Close the inboard end of a drone's right aileron, let it turn on a fixed 3 mm steel pin that reaches 13 mm in, and take the push of its servo rod: 41 N at stall, 20° each way, in rain and dust, 50 a year. From the hinge axis at the aileron's end, the section has a nose radius of 11 mm and a trailing edge 88 mm aft with a radius of 1.5, its chord line drooping 2.7°, and the aileron's 1 mm skins begin 14.1 mm outboard. The rod's ball link is 6 mm wide, takes an M3 screw, and is centred 12.5 mm outboard and 27 mm straight below the hinge at neutral, while the wing's fixed lower skin ends 4 mm ahead of the hinge and about 13 mm below it.

End cap, bearing and lever all meet within a few millimetres here, so I make them one piece, printed in PA12. Nylon also runs on a steel pin without a bush; the bore is 3.24 mm for an easy fit.

The first 14 mm carry the full aileron section. Behind them a plug 1.1 mm smaller all round goes 10 mm into the skins, which gives a glued lap and sets their shape.

The lever is 4 mm thick and centred 7.5 mm from the end, so the 6 mm ball lies flat against it at 12.5. Its eye is 3.1 mm, 27 mm below the hinge. It is turned back by the 2.7° droop so that it hangs straight at neutral. Its root spreads aft, not forward, because the fixed skin ends only 4 mm ahead of the hinge and the lever must swing 20° past it. Where it is 11 mm wide the moment is 41 x 13.5 = 0.55 N m, about 7 MPa, which is light work for nylon.

The part in build123d (millimetres):

```python
"""Right aileron horn.

The origin is on the hinge axis at the aileron's middle, so the aileron's inboard end lies at x = -209.5.
x points outboard and y forward along the chord line, which is drawn level, without its droop.
"""

from bisect import bisect
from math import acos, atan2, cos, degrees, pi, sin
from build123d import *

BOOM_X = 500
SKIN = 1
PLY = 4
BOND = 0.1
TE_R = 1.5  # trailing edges are rounded
SADDLE_HALF = 25
PANEL_ROOT = BOOM_X + SADDLE_HALF
SPIGOT = 10  # lap of the printed ends inside the skins
OUTER_RIBS = (PANEL_ROOT + 2, PANEL_ROOT + 58, 738, 892, 1100, 1318, 1490, 1680)
AILERON_HINGE = 88
AILERON_Z = 4.2
AILERON_R = 11
AILERON_GAP = 1.5  # at each end, for scatter and warmth
AILERON_X = (OUTER_RIBS[3] + PLY / 2 + AILERON_GAP, OUTER_RIBS[5] - PLY / 2 - AILERON_GAP)
AILERON_HALF = (AILERON_X[1] - AILERON_X[0]) / 2
AILERON = tuple((x, 0, -AILERON_HINGE, AILERON_R) for x in (-AILERON_HALF, AILERON_HALF))
HORN_CAP, END_CAP, HORN_X, HORN_T = 14, 3, 7.5, 4
PIVOT_D, PIVOT_L = 3, 20
ARM = 27


def between(rows, x):
    """The row at x, on straight lines through the rows."""
    k = min(max(bisect([r[0] for r in rows], x) - 1, 0), len(rows) - 2)
    t = (x - rows[k][0]) / (rows[k + 1][0] - rows[k][0])
    return [a + (b - a) * t for a, b in zip(rows[k][1:], rows[k + 1][1:])]


def closed(*runs):
    """One wire through runs of edges, with a straight line from each run's end to the next one's start."""
    edges = []
    for run, following in zip(runs, runs[1:] + runs[:1]):
        edges += run
        if (run[-1] @ 1 - following[0] @ 0).length > 1e-5:
            edges.append(Edge.make_line(run[-1] @ 1, following[0] @ 0))
    return Wire(edges)


def back(run):
    return [e.reversed(reconstruct=True) for e in run[::-1]]


def flap_run(flap, x, side, inset):
    """One side of a control surface's section: round nose, straight flank, round tail."""
    hinge, te, nose = between(flap, x)
    lean = acos((TE_R - nose) / (hinge - te - TE_R))
    on = lambda y, r, a: (x, y + (r - inset) * cos(a), side * (r - inset) * sin(a))
    return [Edge.make_three_point_arc(*(on(hinge, nose, a) for a in (0, lean / 2, lean))),
            Edge.make_line(on(hinge, nose, lean), on(te + TE_R, TE_R, lean)),
            Edge.make_three_point_arc(*(on(te + TE_R, TE_R, a) for a in (lean, (lean + pi) / 2, pi)))]


def whole_section(run, shape, x, inset=0):
    return closed(run(shape, x, 1, inset), back(run(shape, x, -1, inset)))


def flap_body(flap, x0, x1, inset=0):
    return Solid.make_loft([whole_section(flap_run, flap, x, inset) for x in (x0, x1)], ruled=True)


def facing(origin, z, x=None):
    return Location(Plane(origin, x_dir=x, z_dir=z))


AILERON_DROOP = degrees(atan2(AILERON_Z, AILERON_HINGE))


def on_hinge(flap, x):
    """A frame on a control surface's hinge, z along it toward the tip."""
    return facing((x, between(flap, x)[0], 0), (flap[1][0] - flap[0][0], flap[1][1] - flap[0][1], 0), (0, 0, 1))


flap = AILERON
end = 0
horn = Pos(HORN_X - AILERON_HALF, 0, 0) * Rot(-AILERON_DROOP, 0, 0)

x, way, length = flap[end][0], 1 - 2 * end, END_CAP if end else HORN_CAP
with BuildPart() as p:
    add(flap_body(flap, *sorted((x, x + way * length))))
    add(flap_body(flap, *sorted((x + way * length / 2, x + way * (length + SPIGOT))), SKIN + BOND))
    if horn:
        with BuildSketch(Plane(horn * Location(Plane.YZ))):
            Polygon((-5, -3), (-21, -3), (-4, -ARM - 2), (4.2, -ARM + 1.5), (-3, -ARM / 2), align=None)
            with Locations((0, -ARM)):
                Circle(5)
                Circle(1.55, mode=Mode.SUBTRACT)
        extrude(amount=HORN_T / 2, both=True)
    with Locations(on_hinge(flap, x)):
        Cylinder(PIVOT_D / 2 + 0.12, 2 * PIVOT_L + 14, mode=Mode.SUBTRACT)

result = p.part
```
